Each corner of a floor-standing filter cabinet needs a fixed piece under it, to which a removable leg is bolted. That makes four per cabinet, 1,600 a year.

Take the cabinet's outside corner and its underside as datum. The leg is a 102 x 102 x 5 mm angle with an inside bend radius of 5 mm. Its outer faces are flush with the cabinet's walls, and its top is 22 mm below the underside. Each face has two M10 bolt holes, 62 mm from the corner, 50 and 126 mm down. The underside is a 2.5 mm sheet flange, 30 mm wide, which is flat from 5 mm inward. The sloping hopper's rim starts 19 mm in from both walls.

The wet unit weighs up to 273 kg. On an uneven floor it can rock onto two legs, so allow 273 x 9.81 / 2 = 1,340 N on one. Oil and coolant drip here.

The leg is an angle, so the piece that fits inside it is an angle too. It is 5 mm S235, laser-cut with its holes, folded once, welded under the cabinet and powder coated with it. Being symmetrical, one piece serves all four corners.

Its outer faces stand 5 mm in from the walls. The 5 mm leg then finishes flush, and the weld lands where the flange is flat. The fold's outside radius is 10 mm against 5 mm inside the leg, so the faces touch before the corners do. Each face ends level with the leg's edge, 102 mm from the corner.

It reaches 156 mm down, 30 mm past the lower bolts. Bolts at two heights, 76 mm apart and on both faces, stop the leg from tilting either way. The 11 mm holes leave room to line up.

About 185 mm of edge meets the flange, so 1,340 N puts only 7 N on each millimetre of the thin sheet.

The part in FreeCAD (millimetres):

```python
"""Stub. The cabinet's outside corner lies on x = y = 0. The piece's lower end is z = 0, and the cabinet's underside is z = 156."""

import FreeCAD as App
import Part
from FreeCAD import Vector

PLATE = 5
HALF = 356
BASE_Z = 699
LEG_W = 102
STUB_Z = 543
LEG_BOLT_AT, LEG_BOLT_Z = 294, (649, 573)
CLEAR = {3: 3.4, 4: 4.5, 5: 5.5, 6: 6.6, 8: 9, 10: 11}


def pierce(shape, places, diameter, depth=PLATE + 1):
    return shape.cut([Part.makeCylinder(diameter / 2, 2 * depth, at - way * depth, way) for at, way in places])


inset = PLATE
bottom = STUB_Z
top = BASE_Z
height = top - bottom

inner = inset + PLATE
section = Part.Face(Part.makePolygon([
    Vector(inset, LEG_W, 0),
    Vector(inset, inset, 0),
    Vector(LEG_W, inset, 0),
    Vector(LEG_W, inner, 0),
    Vector(inner, inner, 0),
    Vector(inner, LEG_W, 0),
    Vector(inset, LEG_W, 0),
]))
angle = section.extrude(Vector(0, 0, height))
for corner, radius in ((inner, PLATE), (inset, 2 * PLATE)):
    middle = Vector(corner, corner, height / 2)
    angle = angle.makeFillet(radius, [e for e in angle.Edges if e.CenterOfMass.distanceToPoint(middle) < 0.001])

for z in LEG_BOLT_Z:
    angle = pierce(angle, [
        (Vector(HALF - LEG_BOLT_AT, inset, z - bottom), Vector(0, 1, 0)),
        (Vector(inset, HALF - LEG_BOLT_AT, z - bottom), Vector(1, 0, 0)),
    ], CLEAR[10])

result = angle
Part.show(result)
```
